In the welded frame of a patrol robot, a post on each side hangs the front end of the battery's carrier from the main rail and holds the steering servo's plate. The rail is 30 wide, centred 140 from the middle, with its underside 300 above the floor; the carrier's 30 x 30 cross tube is centred 105 ahead of the robot's middle and 128 high; the battery reaches 113 ahead, between heights 145 and 295. The plate, 6 thick, meets the post's inner face at heights 184 to 190 and passes on 40 N m of servo torque and up to 800 N of sideways push from the tie rods, while each post carries 44 N of battery, three times that in a jolt. Spray reaches it from below, and 200 are built in a year.

The obvious place, on top of the cross tube, is taken: the battery reaches 113 forward, and a post there would start at 90. So the post stands against the tube's front face, from 120 to 150, and clears the battery by 7.

I use 30 x 30 x 2 square tube in S235, as wide as the rail and the cross tube, so that its sides line up with the rail's and its back lies flat on the cross tube for welding. Two square saw cuts make it, 187 long: from the rail's underside down to the cross tube's lower face, which gives a full 30 mm of overlap to weld.

Steering is the larger load. Across 250 between the posts the servo's torque gives 160 N, and 160 x 113 / 1,900 mm³ is about 10 MPa. The tie rods' push, 400 N on each post, adds about 24 MPa sideways. Powder coating follows welding.

CAD program (CadQuery, mm):

```python
"""Upright."""

import cadquery as cq

TUBE = 30
TUBE_WALL = 2
RAIL_Z = 315
SILL_TUBE_Z = 128
RAIL_FOOT_Z = RAIL_Z - TUBE / 2


def tube(length):
    """Square tube along x, about its middle."""
    bore = TUBE - 2 * TUBE_WALL
    outer = cq.Workplane("XY").box(length, TUBE, TUBE).edges("|X").fillet(3)
    inner = cq.Workplane("XY").box(length, bore, bore).edges("|X").fillet(3 - TUBE_WALL)
    return outer.cut(inner)


def make_upright():
    return tube(RAIL_FOOT_Z - SILL_TUBE_Z + TUBE / 2)


result = make_upright()
```
